- Main frame of a 76 g racing quadcopter; it carries everything else. 3,000 a year, and price matters more than the last gram.
- Datum: craft's centre on the upper face, nose toward -y.
- Motors at (±38, ±28): three M1.4 screws on a 6.6 mm circle, one pointing straight outward. Below each motor's foot turn a 3 mm clip and the shaft's end, which reaches down 1.4 mm. Each motor pulls up with 1 N.
- Circuit board above and battery cage below share M2 screws on both axes, 18.03 mm from the centre.
- Canopy: M2 screws from below at (±6.55, -37) and (±6.55, 21.5); 1.5 mm pins at (±6.2, -29.5) that must take a crash's shear before the screws do.
- A battery lead of two 1.8 mm wires needs tying down at y 28.8 with a 2.5 mm tie.
- Crashes on the nose are daily; the grass is damp.

Full thrust is a small load, so a cheap sheet will do: 2 mm phenolic laminate, drilled and routed in one set-up. The arms are 5.2 mm wide. At the root, 31 mm from the motor's axis, 1 N gives 31 / (5.2 x 2² / 6) = 9 MPa, against roughly 100 MPa for the sheet. Crashes are the harder case, so a 2.2 mm brace ties each front arm to the nose.

Each motor pad has a 3.4 mm hole in which the clip turns freely. Pin holes are 1.6 mm and screw holes 2.2 mm, so the pins bear first. That matters because the front screws have only about 1 mm of plate beside them. Round the rear screws there is nearly 4 mm.

Ears reach out under the side board screws. At the tail a tongue 9 mm wide carries the tie, and its 12.8 mm head stops the tie from sliding off. Inside corners suit the cutter, at 0.8 mm radius or more.

CAD program (build123d, mm):

```python
"""Bottom plate."""

import math
from build123d import *

PLATE_T = 2
MOTOR_X, MOTOR_Y = 38, 28
ARM_W, BRACE_W = 5.2, 2.6
PAD = [(-7, ARM_W / 2, 3), (-3, 5, 2.5), (3.4, 3.6, 3), (6.9, 0, 2.2)]  # half a motor pad: along the arm, across it, corner radius
BODY_HALF = 8.6
NOSE_Y, BRACE_Y = -39.1, -23.5
EAR_X = 23  # point of the ears under the side board screws
TAIL_HALF, TAIL_Y = 11.5, 26.5  # edges 2.5 screw diameters from the centres of the canopy's rear screws
TONGUE_HALF, TONGUE_Y = 4.5, 33  # tongue that the battery lead is tied to
BARB_HALF, BARB_Y = 6.4, 31  # the tongue's head keeps the tie on when the lead is pulled
CENTRE_WINDOW = 8  # half diagonal
NOSE_WINDOW = (7, 11, -29.5)  # width, length, middle
TAIL_WINDOW = (7, 3.4, 12)  # width, length, middle on each side of the centre
M2_CLEAR = 2.2
M14_CLEAR = 1.6
CLIP_RELIEF = 3.4
PIN_X = 6.2
PIN_Y = -29.5
PIN_HOLE = 1.6
CHEEK_IN, CHEEK_OUT = 4.8, 8.3
CHEEK_MID = (CHEEK_IN + CHEEK_OUT) / 2
FOOT_SCREW_Y = -37
POST_Y = 21.5
CUTTER_R = 0.8  # inside corners
BOLT_R = 3.3
ROTORS = [("rear right", -MOTOR_X, MOTOR_Y, 1, 147), ("front right", -MOTOR_X, -MOTOR_Y, -1, -31), ("front left", MOTOR_X, -MOTOR_Y, 1, -9), ("rear left", MOTOR_X, MOTOR_Y, -1, 25)]  # name, x, y, 1 if anticlockwise, heading of a blade
BOARD_HOLES = 25.5
STACK_R = BOARD_HOLES / math.sqrt(2)
M2 = (2, 3.5, 1.1, 1.3)
STACK_SCREWS = [(0, -STACK_R), (0, STACK_R), (STACK_R, 0), (-STACK_R, 0)]
MOTORS = [Location((x, y, 0), (0, 0, math.degrees(math.atan2(y, x)))) for _, x, y, _, _ in ROTORS]  # x points out along the arm


def on_arm(along, across, side):
    """x and y of a point beside the left motor of that side: -1 front, 1 rear; across counts away from the middle of the craft."""
    a = math.atan2(MOTOR_Y, MOTOR_X)
    return MOTOR_X + along * math.cos(a) - across * math.sin(a), side * (MOTOR_Y + along * math.sin(a) + across * math.cos(a))


def rounded(corners, plane=Plane.XY):
    """A sketch through corners (x, y, radius)."""
    with BuildSketch(plane, mode=Mode.PRIVATE) as sketch:
        with BuildLine():
            Polyline([c[:2] for c in corners], close=True)
        make_face()
        for x, y, r in corners:
            if r:
                fillet(sketch.vertices().sort_by_distance((x, y, 0))[0], r)
    return sketch.sketch


def both_sides(half):
    return half + [(-x, y, r) for x, y, r in reversed(half) if x]


def arm_edge(x, across, side):
    a = math.atan2(MOTOR_Y, MOTOR_X)
    return x, side * (x * math.tan(a) + across / math.cos(a))

def pad(side):
    return [(*on_arm(a, b, side), r) for a, b, r in PAD[:-1]] + [(*on_arm(a, -b, side), r) for a, b, r in reversed(PAD)]

front, waist = pad(-1)[1:], STACK_R - M2[1]
half = [(BODY_HALF, NOSE_Y, 1.5), (BODY_HALF, BRACE_Y, 2.5), *front, (*arm_edge(waist, -ARM_W / 2, -1), 3), (EAR_X, 0, 3.2), (*arm_edge(waist, -ARM_W / 2, 1), 3), *reversed(pad(1)),
        (*arm_edge(TAIL_HALF, ARM_W / 2, 1), 2.5), (TAIL_HALF, TAIL_Y, 4), (TONGUE_HALF, TAIL_Y, CUTTER_R), (TONGUE_HALF, BARB_Y, CUTTER_R), (BARB_HALF, BARB_Y, CUTTER_R), (BARB_HALF, TONGUE_Y, CUTTER_R)]
brace = (front[0][1] - BRACE_Y) / (front[0][0] - BODY_HALF)
root = BODY_HALF - 1
apex = root + (arm_edge(root, ARM_W / 2, -1)[1] - BRACE_Y - BRACE_W) / (MOTOR_Y / MOTOR_X + brace)
gap = [(*arm_edge(root, ARM_W / 2, -1), 1.5), (root, BRACE_Y + BRACE_W, 1.5), (*arm_edge(apex, ARM_W / 2, -1), 1)]  # between front arm and brace
with BuildPart() as plate:
    extrude(rounded(both_sides(half)), PLATE_T, dir=(0, 0, -1))
    for side in (1, -1):
        extrude(rounded([(side * x, y, r) for x, y, r in gap]), PLATE_T, dir=(0, 0, -1), mode=Mode.SUBTRACT)
    with BuildSketch():
        RectangleRounded(CENTRE_WINDOW * math.sqrt(2), CENTRE_WINDOW * math.sqrt(2), 2, rotation=45)
        with Locations((0, NOSE_WINDOW[2])):
            RectangleRounded(*NOSE_WINDOW[:2], 2)
        with Locations((0, TAIL_WINDOW[2]), (0, -TAIL_WINDOW[2])):
            SlotOverall(*TAIL_WINDOW[:2])
    extrude(amount=-PLATE_T, mode=Mode.SUBTRACT)
    with Locations(*STACK_SCREWS, *[(side * CHEEK_MID, y) for side in (1, -1) for y in (FOOT_SCREW_Y, POST_Y)]):
        Hole(M2_CLEAR / 2)
    with Locations((PIN_X, PIN_Y), (-PIN_X, PIN_Y)):
        Hole(PIN_HOLE / 2)
    with Locations(*MOTORS):
        Hole(CLIP_RELIEF / 2)
        with PolarLocations(BOLT_R, 3):
            Hole(M14_CLEAR / 2)

result = plate.part
```
